This part holds a pump motor together, stands it on its feet and sheds about 100 W into air blown along its outside, at up to 50 °C ambient. Measure from the shaft axis and the fan-end face; 0° points to the terminal box, 90° up.

- Stator core: 110.09 mm diameter, 35 long, starting at 39.5. A 4 mm pin enters it at 0°, 49.5 along.
- End shields: seat 114 apart, spigots 109.97 diameter and 4 long, drawn together by four M4 bolts on radius 63 at 50, 130, 230 and 310°.
- Terminal box: flat seat 32 wide, 62 from the axis. M4 screws at 42 and 100 along, 9 above and below centre; 10 mm lead bush at 86, 3 below; M4 earth screw at 77, 7 above. Two feet under the box's overhang, 33.5 below centre at 34 and 104 along, reach in to 61.3 from the axis and need a rib there to prop them.
- Four rubber buffers with M6 studs: tops 70 below the axis, 63 to each side.

We build 3,000 a year.

Everything that runs the full length can come from one section, so I extrude it in 6063-T6, saw it 1 mm over length, then turn the bore and face both ends square to it, 114 mm apart. Sawn ends alone would tilt the shields, and the bearings with them. An extrusion die is cheap enough for 3,000 a year, and there is no draft to bore away.

The tube is 118 outside with a 4 mm wall. Nine ribs reach radius 70, tapering from about 7 mm at the root to 4 at the tip. Four channels with 5 mm holes take the bolts, and the 5 mm thick foot flanges belong to the same section.

One 110 mm bore takes the core and both spigots, which keeps the shields in line. The core is 0.09 larger, so the housing goes on hot: 100 K opens it by 0.26. About 70 K of warming in service would use up that grip, hence the pin hole through the box's pad. The remaining holes are drilled from outside, and the bore has 0.5 chamfers to lead the parts in.

CAD program (build123d, mm):

```python
"""Motor housing."""

import math
from build123d import *

HOUSING_X, HOUSING_L, TUBE_R, RIB_R = -50, 114, 59, 70
RIB_ANGLES = (30, 70, 110, 150, 170, 190, 210, 270, 330)
PAD_X, PAD_W, TOP_PAD_W = 62, 32, 28
SOLE = 70
FLANGE_T = 5
FOOT_X = 63
FOOT_IN = 12
STATOR_D = 110
CORE_L = 35
TIE_R = 63
TIE_ANGLES = (50, 130, 230, 310)
STATOR_PIN_D, STATOR_PIN_L, STATOR_PIN_Z = 4, 10, 10  # holds the core when the housing is hot
BOX_X = 19
BOX_DOWN = 8
BOX_SCREWS = [(x, BOX_DOWN + y) for x in (-31, 27) for y in (-9, 9)]
EARTH_AT = (-8, 15)
LEADS_AT = (-17, 5)
LEAD_HOLE = 10
CORE_X = HOUSING_X + (HOUSING_L - CORE_L) / 2
UP = (Align.CENTER, Align.CENTER, Align.MIN)
DOWN = (Align.CENTER, Align.CENTER, Align.MAX)
CUT = Mode.SUBTRACT


def polar(r, angle):
    return (r * math.cos(math.radians(angle)), r * math.sin(math.radians(angle)))


TIES = [polar(TIE_R, a) for a in TIE_ANGLES]
STATOR_PIN = Plane((PAD_X, 0, STATOR_PIN_Z), z_dir=(-1, 0, 0)).location  # in the core's coordinates
FEET = [(x, -SOLE, z) for x in (-FOOT_X, FOOT_X) for z in (FOOT_IN, HOUSING_L - FOOT_IN)]


def rounded(corners):
    """A face through corners (x, y, radius), counter-clockwise."""
    with BuildSketch() as s:
        Polygon(*[c[:2] for c in corners], align=None)
        for x, y, r in corners:
            fillet(s.vertices().sort_by_distance((x, y, 0))[0], r)
    return s.sketch


def housing_section(bore):
    with BuildSketch() as s:
        Circle(TUBE_R)
        with Locations(*[Rot(0, 0, a) for a in RIB_ANGLES]):
            add(rounded([(TUBE_R - 3, -4, 0.5), (RIB_R, -2, 1.5), (RIB_R, 2, 1.5), (TUBE_R - 3, 4, 0.5)]))
        with Locations(*[Rot(0, 0, a) * Pos(TIE_R - 5, 0) for a in TIE_ANGLES]):
            SlotCenterToCenter(10, 11)
        with Locations((PAD_X - 5, 0)):
            RectangleRounded(10, PAD_W, 1)
        with Locations((0, PAD_X - 5)):
            RectangleRounded(TOP_PAD_W, 10, 1)
        top = FLANGE_T - SOLE
        leg = rounded([(37, -44, 0.5), (37, -SOLE, 2), (FOOT_X + 11, -SOLE, 1), (FOOT_X + 11, top, 1), (42, top, 3), (42, -44, 0.5)])
        add([leg, leg.mirror(Plane.YZ)])
        Circle(bore / 2, mode=CUT)
        with Locations(*TIES):
            Circle(2.5, mode=CUT)
    return s.sketch


def on_pad(x, y):
    """A place on the terminal box's floor, in the housing's coordinates."""
    return (PAD_X, y - BOX_DOWN, BOX_X - x - HOUSING_X)


with BuildPart() as p:
    extrude(housing_section(STATOR_D), HOUSING_L, dir=(0, 0, 1))
    chamfer(p.edges().filter_by(GeomType.CIRCLE).filter_by(lambda e: abs(e.radius - STATOR_D / 2) < 0.01), 0.5)
    with Locations(*[Plane(at, z_dir=(0, 1, 0)) for at in FEET]):
        Cylinder(3.3, FLANGE_T, align=UP, mode=CUT)
    for at, d in [(LEADS_AT, LEAD_HOLE), (EARTH_AT, 4), *[(at, 4) for at in BOX_SCREWS]]:
        with Locations(Plane(on_pad(*at), z_dir=(1, 0, 0))):
            Cylinder(d / 2, 12, align=DOWN, mode=CUT)
    with Locations(Pos(0, 0, CORE_X - HOUSING_X) * STATOR_PIN):
        Cylinder(STATOR_PIN_D / 2, STATOR_PIN_L, align=UP, mode=CUT)

result = p.part
```
